This sheet makes up the 75 mm long core of a servo rotor, pressed on a 30.05 mm shaft seat. The core carries three rows of eight arc magnets, each 25 mm long, spanning 38 degrees, with an inner radius of 23 mm. Each row must sit 5 degrees further round than the last, to smooth the torque. Two 3 mm steel pins, on opposite sides at 19 mm radius, run straight through the whole core to line it up. The magnets are glued on and need placing to within a few tenths of a millimetre. Torque peaks at 20.72 Nm. With 150 in each of 5,000 motors, that makes 750,000 a year, and one shape should serve all three rows.

One sheet has to serve three rows that sit at different angles. It therefore has three pairs of pin holes, each 50 degrees from the last. Turning a row's sheets by 50 degrees moves the magnets on by one pole of 45 degrees plus the 5 degrees of skew, and the same two pins still pass through.

The sheet is M400-50A, 0.5 mm thick, stamped with bore, pin holes and rim in one stroke so that they run true. It is 46 mm across to suit the magnets. Eight nibs, 1 mm high and 2.6 mm wide, stand in the 2.8 mm gaps between magnets and place them for gluing.

The bore of 30 mm gives a 0.05 mm press fit. The 3.05 mm pin holes lie midway between bore and rim, with 2.5 mm of iron on each side.

CAD program (FreeCAD, mm):

```python
"""Rotor lamination. Nibs between the poles place the magnets. Each row hangs on the two core pins by another pair of holes, which sets its skew."""

import math
import FreeCAD as App
import Part
from FreeCAD import Vector

LAM_T = 0.5
SEAT_D = 30
POLES, ROWS, SKEW = 8, 3, 5
CORE_D = 46
NIB_W = 2.6
NIB_H = 1
ROW_TURN = 360 / POLES + SKEW
CORE_PIN_D = 3
CORE_PIN_R = 19
CORE_PIN_PLAY = 0.05


def polar(radius, angle):
    return radius * math.cos(math.radians(angle)), radius * math.sin(math.radians(angle))


CORE_HOLES = [polar(CORE_PIN_R, side - row * ROW_TURN) for row in range(ROWS) for side in (0, 180)]  # a pair for each row of magnets

Z = Vector(0, 0, 1)

lamination = Part.makeCylinder(CORE_D / 2, LAM_T)
lamination.rotate(Vector(0, 0, 0), Z, 180 / POLES)  # the seam lies under a nib

nib = Part.makeBox(2 * NIB_H, NIB_W, LAM_T, Vector(CORE_D / 2 - NIB_H, -NIB_W / 2, 0))
nib = nib.makeFillet(0.3, [e for e in nib.Edges if e.BoundBox.ZLength > LAM_T / 2])
nibs = [nib.rotated(Vector(0, 0, 0), Z, (i + 0.5) * 360 / POLES) for i in range(POLES)]
lamination = lamination.multiFuse(nibs).removeSplitter()

lamination = lamination.cut(Part.makeCylinder(SEAT_D / 2, LAM_T))
for x, y in CORE_HOLES:
    lamination = lamination.cut(Part.makeCylinder((CORE_PIN_D + CORE_PIN_PLAY) / 2, LAM_T, Vector(x, y, 0)))

result = lamination
Part.show(result)
```
